- A flat cabinet door, 401 mm wide, 510 mm high and 1.5 mm thick, in steel, is too limp to shut cleanly. Stiffen it across its width, once near the top and once near the bottom.
- Datum: the door's lower edge and its middle.
- Behind the door, the clear width between two posts runs from 185.5 mm on the latch side to 203.5 mm on the hinge side.
- Near the top there is room between z = 479, where instrument nuts end, and z = 510. Near the bottom it begins at z = 39, above the cabinet's floor.
- A battery tray's front lies 43 mm behind the door.
- The front must show no screws, and door and stiffener are coated together.
- 120 a year.

Depth away from the sheet is what stiffens it, so a small angle does more than a thicker door.

- I bend it from the door's own 1.5 mm DC01: one leg of about 15 mm lies on the door, the other stands 14 mm off it.
- The angle's second moment is about 750 mm⁴. The whole door has 510 x 1.5³ / 12 = 143 mm⁴, so each rib is some five times as stiff.
- The flat leg gives room for spot welds, which leave the front without screws. Equal gauge on both sides suits them.
- At 341 mm long, in the middle, it ends 15 mm short of the latch-side post and swings clear.
- The same piece serves top and bottom.

The part in CadQuery (millimetres):

```python
"""Wide door rib. Angle that is spot welded behind a door's upper and lower edge.

Here x = 0 is the door's middle, y = 0 its back face and z = 0 the middle of the standing leg, from which the flat leg rises.
The standing legs lie 50.5 and 488 above the door's lower edge."""

import cadquery as cq

SKIN = 1.5
SEAM = 1
SEAMS = (-213, 189, 223, 429)  # edges of the two doors
TUBE = 30
DOOR_FLANGE = 14

door_x = (SEAMS[0], SEAMS[1] - SEAM)

rib = (
    cq.Workplane("YZ")
    .polyline([
        (0, DOOR_FLANGE),
        (0, -SKIN / 2),
        (DOOR_FLANGE, -SKIN / 2),
        (DOOR_FLANGE, SKIN / 2),
        (SKIN, SKIN / 2),
        (SKIN, DOOR_FLANGE),
    ])
    .close()
    .extrude((door_x[1] - door_x[0]) / 2 - TUBE, both=True)
    .edges(cq.selectors.NearestToPointSelector((0, SKIN, SKIN / 2)))
    .fillet(SKIN)
    .edges(cq.selectors.NearestToPointSelector((0, 0, -SKIN / 2)))
    .fillet(2 * SKIN)
)

result = rib
```
